A robot's wrist is open at the back, where a motor's plugs and wires stand. This piece closes it.

- Datum: the wrist's rear face as z = 0, outward positive; tool axis in the middle.
- Rear face: 100 × 76 mm with corners of radius 14. M3 threads, 7 mm deep, at (±38.5, ±26.5).
- The motor's end is level with the face. Its two plugs and the bend of their wires need 20 mm above it, in the middle.
- The wrist bends about an axis 35 mm in front of the face, parallel to the 76 mm side. The forearm leaves a radius of 90 mm around that axis, and cheeks 80 mm apart.
- Leaves and sleeves brush past; no other load.
- Yearly quantity 600.

Two limits meet here: the plugs want height and the swing wants none. I make the cover 29 mm high, which leaves 26.5 mm inside a 2.5 mm wall. Its far edge is then 64 mm from the bend axis and 50 mm to the side, 81 mm away even with a sharp corner. Rounding that edge by 12 mm brings it further inside the 90 mm and gives leaves nothing to hook on.

The outline repeats the wrist's 100 × 76 mm, so nothing projects toward the cheeks.

Screws through the full height would be long and slender. I sink them 22.5 mm instead, so their heads seat 6.5 mm above the face and M3 × 12 screws reach 5.5 mm into the threads. The wells stand in the four corners, away from the plugs.

A shell with wells and soft edges is a natural moulding. ABS is tough enough for brushing and knocks, and is coloured through, so it needs no paint.

CAD program (CadQuery, mm):

```python
"""Wrist cover."""

import cadquery as cq

DRAFT = 1.2
COVER_WALL = 2.5
CLEAR = {3: 3.4, 4: 4.5, 5: 5.5, 6: 6.6, 8: 9}
HEAD = {3: 5.5, 4: 7, 5: 8.5, 6: 10, 8: 13}  # ISO 4762
WRIST_W = 100
WRIST_HALF = 38
WRIST_R = 14
WRIST_REAR = -35
WRIST_END = -64
WRIST_SCREWS, WRIST_WELL = (77, 53), 22.5


def turned(profile):
    """A body of revolution about z through (diameter, z) points."""
    return (
        cq.Workplane("XZ")
        .polyline([(d / 2, z) for d, z in profile])
        .close()
        .revolve(360, (0, 0, 0), (0, 1, 0))
    )


def wrist_outline(inset=0):
    return (
        cq.Sketch()
        .rect(WRIST_W - 2 * inset, 2 * (WRIST_HALF - inset))
        .vertices()
        .fillet(WRIST_R - inset)
        .reset()
    )


def drafted(shape, height, edge, draft=DRAFT):
    """A sketch drawn up from z = 0, narrowing by the draft, with its far edge rounded."""
    return (
        cq.Workplane("XY")
        .placeSketch(shape)
        .extrude(height, taper=draft)
        .faces(">Z")
        .edges()
        .fillet(edge)
    )


def screw_well(screw, seat, top):
    """The tapered hole of a screw up to its seat, and the well for its head above."""
    mouth = HEAD[screw] + 1
    return turned([
        (0, 0),
        (CLEAR[screw] + 0.02 * seat, 0),
        (CLEAR[screw], seat),
        (mouth, seat),
        (mouth + 0.02 * (top + 1 - seat), top + 1),
        (0, top + 1),
    ])


def at_screws(body):
    """A copy of the body at each screw."""
    return (
        cq.Workplane("XY")
        .rarray(*WRIST_SCREWS, 2, 2)
        .eachpoint(lambda loc: body.val().moved(loc))
    )


height = WRIST_REAR - WRIST_END
edge = 12
screw = 3
well = WRIST_WELL

seat, mouth = height - well, HEAD[screw] + 1
boss = turned([
    (0, 0),
    (2 * screw + 0.5, 0),
    (2 * screw + 0.5 + 0.02 * seat, seat - 2),
    (mouth + 4.6, seat - 2),
    (mouth + 4.7 + 0.025 * well, height),
    (0, height),
])

room = drafted(wrist_outline(COVER_WALL), height - COVER_WALL, edge - COVER_WALL).cut(at_screws(boss))

result = (
    drafted(wrist_outline(), height, edge)
    .cut(room)
    .cut(at_screws(screw_well(screw, seat, height)))
)
```
